- Carries a free guide roller beside a pipe crawler's deck, to fend it off walls and edges.
- Datum: x = 0 on the crawler's centre line, z = 0 at the deck's underside, y = 0 in the roller's middle plane.
- Deck: steel, 10 mm thick, edge at x = 101, with two M5 threads from below at x = 94, y = ±6.
- Roller: 35.8 mm across, 20 mm wide, on an 8 x 30 mm pin. Its centre lies at x = 165, z = −11, and the pin's top leans outward by 15°.
- Load: half the crawler's weight, 450 N, up or down at the roller's rim.
- A track swings below and rises to z = −37.
- Wet and rusty surroundings.
- Four per crawler, 24 a year.

The fork holds its roller 64 mm past the deck's edge in a tilted slot, a shape that a milled 6061 block gives in one piece. It is 24 mm wide throughout.

The foot is 12 mm thick and lies flat under the deck. A load downward bends it most at the screw holes, where 13 mm of width remain: 450 N x 89 mm / 312 mm³ = 128 MPa, under half the yield of 6061-T6. The screws sit only 8 mm from the foot's inner end, so each M5 sees about 2.7 kN. That is the joint's limit, and the reason for two screws.

The slot is 20.6 mm wide, which leaves the roller 0.3 mm a side, and the ears are 5.7 mm thick, the upper one 4.7 mm in the recess round its pin hole. The head is rounded at 12 mm around the pin, so the roller stands about 6 mm proud and touches first. The lowest corner stays about 7 mm above the track.

The part in build123d (millimetres):

```python
"""Lower fork.

The origin is the roller's centre. X runs outward and Z up along the pin, so the part lies turned by 15 degrees from its place under the deck.
"""

from functools import cache
from math import acos, atan2, cos, degrees, hypot, radians, sin
from build123d import *

Y = Vector(0, 1, 0)
Z = Vector(0, 0, 1)
CUT = Mode.SUBTRACT
BOTH = (1, -1)


def polar(r, angle, centre=(0, 0)):
    return centre[0] + r * cos(radians(angle)), centre[1] + r * sin(radians(angle))


CLEARANCE = {2: 2.4, 2.5: 2.9, 3: 3.4, 4: 4.5, 5: 5.5, 6: 6.6, 8: 9}
DECK_Z = 150
ROLLER_D, ROLLER_W, ROLLER_AXLE, FORK_W, FORK_H, FORK_TILT = 36, 20, 8, 24, 32, 15
LOWER_ROLLER = (165, 139)
LOWER_FORK_SCREW = (94, 6)
LOWER_FORK_FOOT = 12


def at(axis, w, u, v):
    """The point w along an axis, with u and v on the other two in the order x, y, z."""
    return Vector(w, u, v) if axis.X else Vector(u, w, v) if axis.Y else Vector(u, v, w)


def outline(axis, w, circles):
    """A wire that runs anticlockwise round circles (u, v, r): r > 0 is convex, r < 0 concave, 0 a corner."""
    if len(circles) == 1:
        return Wire.make_circle(circles[0][2], Plane(at(axis, w, *circles[0][:2]), z_dir=axis))
    ways = [degrees(atan2(b[1] - a[1], b[0] - a[0]) - acos((a[2] - b[2]) / hypot(b[0] - a[0], b[1] - a[1]))) for a, b in zip(circles, [*circles[1:], circles[0]])]
    edges = []
    for k, (u, v, r) in enumerate(circles):
        come, go, after = ways[k - 1], ways[k], circles[(k + 1) % len(circles)]
        turn = (go - come) % 360 if r > 0 else -((come - go) % 360)
        if r:
            edges.append(Edge.make_three_point_arc(*(at(axis, w, *polar(r, come + turn * f, (u, v))) for f in (0, 0.5, 1))))
        edges.append(Edge.make_line(at(axis, w, *polar(r, go, (u, v))), at(axis, w, *polar(after[2], go, after))))
    return Wire(edges)


def sketch(axis, w, circles):
    """The face inside an outline; it is extruded along its axis."""
    face = Face(outline(axis, w, circles))
    return face if face.normal_at().dot(axis) > 0 else -face


def polygon(*corners):
    """The circles of an anticlockwise polygon whose corners are (u, v) or (u, v, radius)."""
    circles = []
    for k, corner in enumerate(corners):
        before, here, after = (Vector(*corners[i % len(corners)][:2]) for i in (k - 1, k, k + 1))
        a, b, r = (before - here).normalized(), (after - here).normalized(), corner[2] if len(corner) > 2 else 0
        centre = here + (a + b).normalized() * (r / sin(acos(a.dot(b)) / 2))
        circles.append((centre.X, centre.Y, r if b.cross(a).Z > 0 else -r))
    return circles


def rectangle(u0, u1, v0, v1, r=0):
    return polygon((u0, v0, r), (u1, v0, r), (u1, v1, r), (u0, v1, r))


def on(out, w, points):
    """Places on the face that looks along out and lies at w."""
    return [Plane(at(out, w, u, v), z_dir=out).location for u, v in points]


def hole(where, d, depth):
    with Locations(*where):
        Cylinder(d / 2, depth, align=(Align.CENTER, Align.CENTER, Align.MAX), mode=CUT)


def cleared(where, d, depth):
    hole(where, CLEARANCE[d], depth)


def in_fork(roller, tilt, x, z, r=0):
    """A point of the crawler's cross-section, with the deck's underside at z = 150, as seen from the roller's centre and its tilted pin."""
    return (*polar(hypot(x - roller[0], z - roller[1]), degrees(atan2(z - roller[1], x - roller[0])) - tilt), r)


def fork_head():
    half = FORK_H / 2
    extrude(sketch(Z, -half - 5, [(0, 0, FORK_W / 2), (-150, FORK_W / 2, 0), (-150, -FORK_W / 2, 0)]), 60, both=True, mode=Mode.INTERSECT)
    extrude(sketch(Y, -FORK_W, rectangle(-ROLLER_D / 2 - 2.5, 30, -ROLLER_W / 2 - 0.3, ROLLER_W / 2 + 0.3, 4.2)), 2 * FORK_W, mode=CUT)
    hole(on(Z, half, [(0, 0)]), ROLLER_AXLE, FORK_H + 1)
    hole(on(Z, half, [(0, 0)]), 14, 1)


@cache
def make_lower_fork():
    half, foot = FORK_H / 2, lambda x, z, r=0: in_fork(LOWER_ROLLER, -FORK_TILT, x, z, r)
    sole, (screw_x, screw_y) = DECK_Z - LOWER_FORK_FOOT, LOWER_FORK_SCREW
    with BuildPart() as fork:
        extrude(sketch(Y, -FORK_W / 2, polygon(foot(86, sole, 2), foot(120, sole, 20), (-22, -half, 2), (FORK_W, -half), (FORK_W, half), (-34, half, 8), foot(112, DECK_Z, 8), foot(86, DECK_Z))), FORK_W)
        fork_head()
        cleared([Rot(0, -FORK_TILT, 0) * place for place in on(-Z, sole - LOWER_ROLLER[1], [(screw_x - LOWER_ROLLER[0], s * screw_y) for s in BOTH])], 5, LOWER_FORK_FOOT)
    return fork.part


result = make_lower_fork()
```
